- Keeps the dust of a small friction brake away from the optical code discs and the circuit board above it, in a robot joint.
- Datum: joint axis and the motor's lid; z up.
- Brake: turning star, Ø50. A nut with a Ø40 rim turns with it from z = 7 to 10.5 and carries a code disc on top.
- Brake pin: 27 mm from the axis at 100°, sliding up and down. Its Ø9 head rises to z = 6.4; above that it is Ø4.2.
- Board: underside at z = 14, on three hexagon pillars, 4.8 across flats, at radius 29 and 60, 180 and 300°. Parts hang up to 3 mm below it.
- Motor plug: 4.5 x 13.5 mm at radius 28.5 and 210°, from lid to board, wired from outside.
- No load; warm, up to 3000 rpm.
- 30 a year.

A thin cup with odd openings, 30 a year and unseen: I print it in PA12 and leave it unpainted.

The wall is 1.2 mm round an inner Ø65, which clears the pin's head by 1 mm. The roof lies from z = 7.5 to 10, above the lifted pin and 4 mm below the board, so the board's parts have room.

The turning nut closes the middle. A Ø41 hole leaves 0.5 mm round its rim, a gap narrow enough to hold back most of the dust without rubbing. The pin's neck gets the same 0.5 mm in a Ø5.2 hole.

The motor plug has to be reached from outside, so it stands in a slot that is open outward. Cheeks of 1.2 mm stand beside it, and the plug itself closes the slot towards the brake, with gaps of 0.3 mm.

Three sleeves round the pillars rise to the board. The board holds the cover down by them, so it needs no screws of its own.

The model, in CadQuery:

```python
"""Large brake cover. Its z runs along the joint axis; the motor's lid, z = 0 in the brief, lies at z = 32 here."""

import math
import cadquery as cq

LID = 32
NUT = (39, 42.5)
PIN_R = 27
COVER_R = 32.5
OUTER_RING = 20
PILLAR, PILLAR_R = 3, 29
BOARD = 46
LEAD_R = 28.5
PLUG_T = 4.5
WALL = 1.2
PIN_NECK = 2.1
PHASE_PITCH = 4.5
PILLAR_START = 60
SOLENOID_ANGLE = 100
LEAD_ANGLE = 210

low, high, outside = NUT[0] + 0.5, NUT[1] - 0.5, COVER_R + WALL
floor, half = LEAD_R - PLUG_T / 2 - 0.3, 1.5 * PHASE_PITCH + 0.3


def plug_block(half_width, top):
    """A block around the motor plug, from its floor out past the cover's wall."""
    return (
        cq.Workplane("XY", origin=(floor, 0, LID))
        .box(outside + 1 - floor, 2 * half_width, top - LID, centered=(False, True, False))
        .rotate((0, 0, 0), (0, 0, 1), LEAD_ANGLE)
    )


cavity = (
    cq.Workplane("XY", origin=(0, 0, LID))
    .circle(COVER_R)
    .extrude(low - LID)
    .cut(plug_block(half + WALL, low))  # cheeks beside the motor plug
)
pillars = (
    cq.Workplane("XY", origin=(0, 0, high))
    .polarArray(PILLAR_R, PILLAR_START, 360, 3)
    .circle(PILLAR + 0.9)
    .extrude(BOARD - high)
)
pillar_holes = (
    cq.Workplane("XY", origin=(0, 0, LID))
    .polarArray(PILLAR_R, PILLAR_START, 360, 3)
    .circle(PILLAR)
    .extrude(BOARD - LID)
)
top_holes = (
    cq.Workplane("XY", origin=(0, 0, low))
    .circle(OUTER_RING + 0.5)
    .moveTo(PIN_R * math.cos(math.radians(SOLENOID_ANGLE)), PIN_R * math.sin(math.radians(SOLENOID_ANGLE)))
    .circle(PIN_NECK + 0.5)
    .extrude(high - low)
)

result = (
    cq.Workplane("XY", origin=(0, 0, LID))
    .circle(outside)
    .extrude(high - LID)
    .cut(cavity)
    .union(pillars)
    .cut(plug_block(half, BOARD))
    .cut(top_holes)
    .cut(pillar_holes)
)
```
